Needed 200,000 times a year, this rear shell closes the right forearm of a toy robot that children pose by hand. From the point where the forearm's axis meets the elbow's, which leans 27° toward the body, the upper arm's eye begins 2 mm up the leaning axis, 3.8 mm thick with an 11.84 mm hole and a 1 mm rubber ring inside; beyond it, from 8 to 9.4 mm, a rib of the upper arm lies 1.6 mm in front of the split and must stop the forearm at 90° each way against 0.34 N·m. At the wrist, 26 mm down, turns the fist's 11.6 mm journal with its 14.4 mm flange and, in a groove 0.68 mm deep, a 1 mm rubber ring that must hold the wrist's pose, and the front shell reaches 1.2 mm past the split with a 4.6 mm boss, threaded for a 2.3 × 8 mm screw, 2.4 mm inward and 13.6 mm down, and with a 3 mm peg 4.2 mm outward and 8.2 mm down.

This shell has two jobs beyond closing the arm: it stops the elbow and takes the screw's head. It is moulded in ABS with 1.8 mm walls, and everything points along the draw.

The stop is a tab on the end of the half journal, past its flange. It is 3.2 mm wide, twice the rib's 1.6 mm offset, so its side meets the rib flat after a quarter turn either way. The journal's 7.2 mm bore leaves the tab's side standing from about 3.2 to 6.9 mm off the axis. There 0.34 N·m comes to 0.34 / 0.0051 = 67 N.

The journal's groove leaves the elbow's rubber ring 0.8 mm, which squeezes it by a fifth. At the wrist this shell forms half of an 11.84 mm hole, 0.12 mm clear of the fist's journal all round, so the ring there has 0.68 + 0.12 = 0.8 mm and is squeezed as much.

The screw's head sits in a well, 2.8 mm from the split, so that 5.2 mm of the screw reach past the split into the front shell's boss. A 4.8 mm socket round that boss and a 3.26 mm hole for the peg keep the seam from shifting.

The model, in build123d:

```python
"""Right forearm back. It lies on its split, z = 0: z points to the robot's back, y up the forearm and x outward, and the forearm's axis meets the elbow's at the origin."""

import math
from bisect import bisect
from functools import cache
from itertools import accumulate
from build123d import *

ADD, CUT, KEEP = Mode.ADD, Mode.SUBTRACT, Mode.INTERSECT
UP = (Align.CENTER, Align.CENTER, Align.MIN)
FRONT, BACK = 0, 1
WALL = 1.8
DRAFT, BORE_DRAFT, BOSS_DRAFT = 1.0, 0.6, 0.8
SHUT_CONE = 20
PAST = 1.6  # how far a skin runs on under the parting, so that it holds the spigots
HIGH = 32  # clears every shell
PILOT_D, CLEAR_D, BOSS_D, SOCKET_D, WELL_D, WELL_BOSS_D = 1.8, 2.5, 4.6, 4.8, 4.8, 7.4
SPIGOT, SEAT, LEAD_IN = 1.2, 2.8, 0.3
PEG_D, PEG_BOSS_D = 3.0, 5.2
SPIGOT_PLAY = 0.12
GROOVE = (1.3, 0.68)
GROOVE_AT = 0.95
ELBOW_GAP = 2
BEND = 27
FOREARM = 26
FORE = [(-FOREARM + 0.6, -9.7, 9.7, 9.7, 9.7, 2), (-20, -10, 9.6, 9.7, 9.7, 2), (-12.5, -10.5, 10.3, 10.1, 10.1, 2.1), (-5, -10.7, 11.6, 10.5, 10.5, 2.2), (1, -10.5, 11.8, 10.6, 10.6, 2.2), (8, -10, 10.2, 10, 10, 2.2)]
COLLAR_R, JOURNAL_R, FLANGE_R, SPIGOT_BORE, TAB = 6.8, 5.8, 7.2, 3.6, 1.6
ELBOW_EYE = 3.8  # thicker than the wall, as a push on the fist pries at it
CUFF_R, CUFF_H = 11.3, 3.2
FORE_SCREW, FORE_PEG = (-2.4, -13.6), (4.2, -8.2)


def tan(angle):
    return math.tan(math.radians(angle))


def section(y, x0, x1, depth, n, past, tilt=0.0):
    """Half an oval across the link at height y; n is 2 for an ellipse and more for a fuller one. Its sides lean in by the draft."""
    x, wide, high = (x0 + x1) / 2, (x1 - x0) / 2, depth + past
    lean = min(tan(DRAFT) * high, 0.5 * wide)
    turns = [k * math.pi / 400 for k in range(401)]
    rise = [math.sin(t) ** (2 / n) if 0 < k < 400 else 0 for k, t in enumerate(turns)]
    fine = [Vector(x + (wide - lean * r) * math.copysign(abs(math.cos(t)) ** (2 / n), math.cos(t)), y - tilt * (high * r - past), high * r - past) for t, r in zip(turns, rise)]
    run = [0, *accumulate((b - a).length for a, b in zip(fine, fine[1:]))]
    spots = [(bisect(run, s := run[-1] * k / 14) - 1, s) for k in range(1, 14)]
    points = [fine[0], *(fine[i] + (fine[i + 1] - fine[i]) * ((s - run[i]) / (run[i + 1] - run[i])) for i, s in spots), fine[-1]]
    ways = [Vector(-lean, -way * tilt * high, way * high).normalized() * (run[-1] / 14) for way in (1, -1)]
    return Wire([Edge.make_spline(points, ways, parameters=list(range(15)), scale=False), Edge.make_line(points[-1], points[0])])


def rounded(row, depth, across, deep):
    """Rows that close the end of a link over that depth."""
    y, x0, x1, high, n = row
    x, out = (x0 + x1) / 2, []
    for f in (0.1, 0.2, 0.3, 0.4, 0.5, 0.6, 0.7, 0.8, 0.87, 0.93, 0.97, 0.99, 1):
        t = (1 - f**across) ** (1 / across)
        out.append((y + depth * (1 - t), x + (x0 - x) * f, x + (x1 - x) * f, high * (1 - t**deep) ** (1 / deep), n))
    return out


def even(rows, count=24):
    """Rows at even steps, on curves that pass through the given ones and never overshoot them."""
    steps = [math.hypot(b[0] - a[0], max(abs(v - u) for u, v in zip(a[1:4], b[1:4]))) for a, b in zip(rows, rows[1:])]
    rates = [[(v - u) / h for u, v in zip(a, b)] for a, b, h in zip(rows, rows[1:], steps)]
    slopes = [rates[0], *([2 * p * q / (p + q) if p * q > 0 else 0 for p, q in zip(a, b)] for a, b in zip(rates, rates[1:])), rates[-1]]
    out = []
    for i in range(count):
        s, k = i * sum(steps) / (count - 1), 0
        while k < len(steps) - 1 and s > steps[k]:
            s, k = s - steps[k], k + 1
        t, h = s / steps[k], steps[k]
        out.append([(1 + 2 * t) * (1 - t) ** 2 * a + t * (1 - t) ** 2 * h * p + t * t * (3 - 2 * t) * b + t * t * (t - 1) * h * q for a, b, p, q in zip(rows[k], rows[k + 1], slopes[k], slopes[k + 1])])
    return out


def laid(table, side, wall, low, top):
    """The rows of one half, drawn in by wall (let out, if negative), with their ends closed."""
    rows = [(y, x0, x1, depths[side], n) for y, x0, x1, *depths, n in table]
    near = [(rows[max(k - 1, 0)], rows[min(k + 1, len(rows) - 1)]) for k in range(len(rows))]
    rows = [(r[0], *(r[i] + way * wall * min(math.hypot(1, (b[i] - a[i]) / (b[0] - a[0])), 1.6) for i, way in ((1, 1), (2, -1), (3, -1))), r[4]) for r, (a, b) in zip(rows, near)]
    for way, end in ((1, low), (-1, top)):
        first, *rest = rows[::way]
        first = (first[0] + way * wall, *first[1:])
        rows = ((rounded(first, way * (end[0] - wall), *end[1:]) if end else [first]) + [r for r in rest if way * (r[0] - first[0]) > 0.5])[::way]
    return even(rows)


def body(table, side, wall=0.0, low=None, top=None, deeper=0.0):
    """One half of a link, lofted through its rows. The end faces lean in by the draft."""
    rows = laid(table, side, wall, low, top)
    y0, y1 = rows[0][0], rows[-1][0]
    return Solid.make_loft([section(*r, PAST + deeper - wall / 4, tan(DRAFT) * (2 * r[0] - y0 - y1) / (y1 - y0)) for r in rows])


def box(x0, x1, y0, y1):
    x0, x1 = sorted((x0, x1))
    return [(x0, y0), (x1, y0), (x1, y1), (x0, y1)]


def grown(outline, by):
    """The outline with every side moved outward."""
    points = [Vector(*p) for p in outline]
    turn = math.copysign(1, sum(a.cross(b).Z for a, b in zip(points, points[1:] + points[:1])))
    normals = [(b - a).normalized().cross(Vector(0, 0, turn)) for a, b in zip(points, points[1:] + points[:1])]
    return [tuple(p + (a + b) * (by / (1 + a.dot(b))))[:2] for p, a, b in zip(points, normals[-1:] + normals, normals)]


def bends(outline, z, r):
    """Start, corner and end of each rounding of a polygon at height z, to r or to what its sides allow."""
    points = [Vector(x, y, z) for x, y in outline]
    for a, p, b in zip(points[-1:] + points, points, points[1:] + points[:1]):
        u, v = (a - p).normalized(), (b - p).normalized()
        leg = min(r / tan(u.get_angle(v) / 2), 0.45 * (a - p).length, 0.45 * (b - p).length)
        yield p + u * leg, p, p + v * leg


def profile(outline, z, r=0.0):
    """A polygon at height z with rounded corners."""
    corners = []
    for a, p, b in bends(outline, z, r):
        sine = math.sin(math.radians((a - p).get_angle(b - p)) / 2) if r else 0
        corners.append((a, p + ((a + b) / 2 - p) / (1 + sine), b))
    with BuildSketch(Plane.XY.offset(z), mode=Mode.PRIVATE) as sketch:
        with BuildLine():
            for corner, following in zip(corners, corners[1:] + corners[:1]):
                if r:
                    ThreePointArc(*(tuple(p)[:2] for p in corner))
                Line(tuple(corner[2])[:2], tuple(following[0])[:2])
        make_face()
    return sketch.sketch


def stack(levels, r=0.0, mode=ADD):
    """A straight loft through (z, outline) levels."""
    add(Solid.make_loft([profile(outline, z, r).wire() for z, outline in levels], ruled=True), mode=mode)


def pad(outline, z0, z1, draft=DRAFT, r=0.0, mode=ADD):
    """A drafted extrusion that narrows upward, or widens if the draft is negative."""
    stack([(z0, outline), (z1, grown(outline, (z0 - z1) * tan(draft)))], r, mode)


def rib(outline, z0, r=0.0):
    """Cut from a core: a rib that stands from the wall down to z0."""
    pad(outline, z0, HIGH, -BORE_DRAFT, r, CUT)


def post(places, d, z0, z1, draft=BORE_DRAFT, mode=ADD):
    """Round drafted posts, d across at z0."""
    with Locations(*[(x, y, z0) for x, y in places]):
        if draft:
            Cone(d / 2, d / 2 - (z1 - z0) * tan(draft), z1 - z0, align=UP, mode=mode)
        else:
            Cylinder(d / 2, z1 - z0, align=UP, mode=mode)


def boss(places, d, z0):
    """Cut from a core: bosses that stand from the wall down to z0. Cut from a skin: wells down to z0."""
    post(places, d, z0, HIGH, -BOSS_DRAFT, CUT)


def mouth(places, d, z, lead=LEAD_IN):
    """In a core: the lead-in of holes, d across, that open downward at z."""
    post(places, d + 2 * lead + 0.2, z - 0.1, z + lead + 0.1, 45)


def pilot(places, d, z0, z1=HIGH, draft=BOSS_DRAFT):
    """Cut from a core: bosses or pins with a chamfered end at z0."""
    r = d / 2
    with BuildPart(mode=Mode.PRIVATE) as form:
        turned([(0, z0), (r - LEAD_IN, z0), (r, z0 + LEAD_IN), (r + (z1 - z0) * tan(draft), z1), (0, z1)])
    with Locations(*places):
        add(form.part, mode=CUT)


def spool(steps, at=(0, 0), angle=0, mode=ADD, cone=0):
    """A turned form of (radius, length) steps on an axis in the parting; at angle 0 it points along +y, at -90 along +x."""
    place = Pos(*at, -0.002) * Rot(0, 0, angle)  # just under the parting, so that the rim's face doesn't run through the axis
    (r0, y0), (r1, y1) = steps[0], steps[-1]
    with BuildSketch(mode=Mode.PRIVATE) as sketch:
        Polygon((0, y0 - r0 * tan(cone)), *steps, (0, y1 + r1 * tan(cone)), align=None)
    add(Solid.revolve(sketch.face(), 360, Axis.Y).moved(place * Rot(0, 90, 0)), mode=mode)


def eye_pin(steps, at=(0, 0), angle=0):
    """In a core: the steel of a bore that lies in the parting; its coned ends shut on the cavity."""
    spool(steps, at, angle, cone=SHUT_CONE)


def groove(radius, y):
    """Steps for a spool: the seat of a friction ring in a journal of that radius."""
    wide, deep = GROOVE
    return [(radius, y - wide / 2), (radius - deep, y - wide / 2 + 0.05), (radius - deep, y + wide / 2 - 0.05), (radius, y + wide / 2)]


def bench(z=0.0):
    """The core's block, up to the parting."""
    with Locations((0, 110, z - 30)):
        Box(200, 400, 30, align=UP)


def screw_bosses(places, depths):
    """Bosses that take the screws' threads; their ends are the pilots that locate the other half."""
    pilot(places, BOSS_D, -SPIGOT)
    for place, depth in zip(places, depths):
        post([place], PILOT_D + 0.04, -SPIGOT - 0.5, depth, 0.5)


def screw_seats(places):
    """Bosses under the screws' heads, each with a socket for the pilot."""
    boss(places, WELL_BOSS_D, 0)
    post(places, SOCKET_D, -1, SPIGOT)
    mouth(places, SOCKET_D, 0)
    post(places, CLEAR_D, SPIGOT, SEAT + 0.3)


def fasten(side, screws, depths, pegs=(), peg_depths=()):
    """In a core: the front or outer half takes threads and pegs, the other one heads and sockets."""
    if side == FRONT:
        screw_bosses(screws, depths)
    else:
        screw_seats(screws)
    for place, depth in zip(pegs, peg_depths):
        if side == FRONT:
            pilot([place], PEG_D, -SPIGOT)
        else:
            boss([place], PEG_BOSS_D, 0)
            post([place], PEG_D + 0.26, -1, depth)
            mouth([place], PEG_D + 0.26, 0)


def wells(side, screws):
    """In a skin: the wells that the screws go down."""
    if side == BACK:
        boss(screws, WELL_D, SEAT)


def turned(steps, mode=ADD):
    """A closed (radius, z) outline turned about z."""
    with BuildSketch(Plane.XZ, mode=Mode.PRIVATE) as sketch:
        Polygon(*steps, align=None)
    revolve(sketch.sketch, Axis.Z, mode=mode)


def moulding(skin, core):
    with BuildPart() as piece:
        add(skin)
        add(core, mode=CUT)
    return piece.part


SPIGOT_END = 0.3 + 1.5  # play and flange beyond the eye


def turned_box(x0, x1, y0, y1, angle):
    return [tuple(Vector(u, v).rotate(Axis.Z, angle))[:2] for u, v in box(x0, x1, y0, y1)]


def spigot(side, neck, eye, angle=0):
    """In a skin: collar, journal and flange on which the link turns in the one before it, and its stop tab."""
    end = neck + eye + SPIGOT_END
    spool([(COLLAR_R, -1.5), (COLLAR_R, neck - 0.15), (JOURNAL_R, neck - 0.05), *groove(JOURNAL_R, neck + GROOVE_AT),
           (JOURNAL_R, end - 1.5), (FLANGE_R, end - 1.38), (FLANGE_R, end - 0.2), (SPIGOT_BORE - 0.5, end)], angle=angle)
    if side == BACK:
        pad(turned_box(-TAB, TAB, end - 1, end + 2.2, angle), 2, FLANGE_R - 0.3)


def socket(side, y, eye):
    """In a core: the eye that closes round the next link's spigot, and the rib that its tab meets."""
    eye_pin([(JOURNAL_R + SPIGOT_PLAY, y - 1), (JOURNAL_R + SPIGOT_PLAY, y + eye + 1.2)])
    if side == FRONT:
        rib(box(-15, 15, y + eye + SPIGOT_END + 0.4, y + eye + SPIGOT_END + 1.8), TAB)


@cache
def forearm_skin(side):
    with BuildPart() as skin:
        add(body(FORE, side))
        pad(turned_box(-40, 40, -50, 0, BEND), -3, HIGH, mode=KEEP)
        spool([(JOURNAL_R - 1, 0), (CUFF_R - 0.9, 0.2), (CUFF_R - 0.25, 0.55), (CUFF_R, 1.2), (CUFF_R, CUFF_H - 1.1), (CUFF_R - 0.25, CUFF_H - 0.45), (CUFF_R - 0.9, CUFF_H - 0.1), (8, CUFF_H + 0.1)], (0, -FOREARM))
        spigot(side, ELBOW_GAP, ELBOW_EYE, BEND)
        wells(side, [FORE_SCREW])
    return skin.part


@cache
def forearm_core(side):
    with BuildPart() as core:
        add(body(FORE, side, WALL))
        pad(turned_box(-40, 40, -50, -WALL, BEND), -3, HIGH, mode=KEEP)
        eye_pin([(SPIGOT_BORE, -3), (SPIGOT_BORE, 10)], angle=BEND)
        spool([(JOURNAL_R - 1, WALL), (FLANGE_R + 0.3, WALL + 0.15), (FLANGE_R + 0.3, 4)], (0, -FOREARM))
        bench()
        socket(side, -FOREARM, WALL)
        fasten(side, [FORE_SCREW], [7.8], [FORE_PEG], [7.4])
    return core.part


@cache
def make_right_forearm_back():
    return moulding(forearm_skin(BACK), forearm_core(BACK))


result = make_right_forearm_back()
```
